A forearm rest on a walking trainer has an upholstered cushion, and the cushion needs a stiff base. Foam is glued on top of it and vinyl 1 mm thick is drawn round its edge.

The finished cushion is 306 mm long and 130 mm wide, with 14 mm corners. It sits on an aluminium plate about 100 mm wide that has an opening 48 mm wide along its middle.

M6 screws come up through that plate at 54 and 234 mm from the cushion's front end, 38 mm either side of the middle. The cushion must come off for re-covering, many times over its life.

Allow for a patient leaning on one rest with 1,000 N. The rests are wiped down daily. Two per machine, 400 a year.

The base has to hold glue and threads and bridge a 48 mm opening, which suits plywood. With 1,000 N spread over 250 mm of forearm, the bending across the opening is 1,000 × 48 / 8 = 6 N m, or under 2 MPa in a 9 mm board. Strength is no issue, so the fixings set the thickness.

Screws straight into wood would wear out with repeated re-covering. I use M6 tee nuts from the top, with barrels 8 mm long, and 9 mm of board keeps them from touching the plate. Their holes are 7.5 mm.

The outline is the cushion's less the vinyl: 304 × 128 mm with 13 mm corners, so the covered edge comes out at size. The four holes lie 53 and 233 mm from the board's front edge. It is one flat cut with four drilled holes, and the same board serves left and right.

CAD program (FreeCAD, mm):

```python
"""Rest board. x runs rearward from a point 84 mm behind the cushion's front end, y from the middle; the underside is at z = 0."""

import FreeCAD as App
import Part
from FreeCAD import Vector

BOARD = 9
VINYL = 1
TEE_NUT_D = 7.5
REST_X = (-84, 222)
REST_W = 130
REST_SCREWS = [(x, s * 38) for x in (-30, 150) for s in (-1, 1)]


def punch(shape, points, d):
    holes = [Part.makeCylinder(d / 2, BOARD + 2, Vector(x, y, -1)) for x, y in points]
    return shape.cut(holes)


piece = Part.makeBox(
    REST_X[1] - REST_X[0] - 2 * VINYL,
    REST_W - 2 * VINYL,
    BOARD,
    Vector(REST_X[0] + VINYL, -REST_W / 2 + VINYL, 0),
)
corners = [e for e in piece.Edges if abs(e.CenterOfMass.z - BOARD / 2) < 1e-6]
piece = piece.makeFillet(14 - VINYL, corners)
piece = punch(piece, REST_SCREWS, TEE_NUT_D)

result = piece
Part.show(result)
```
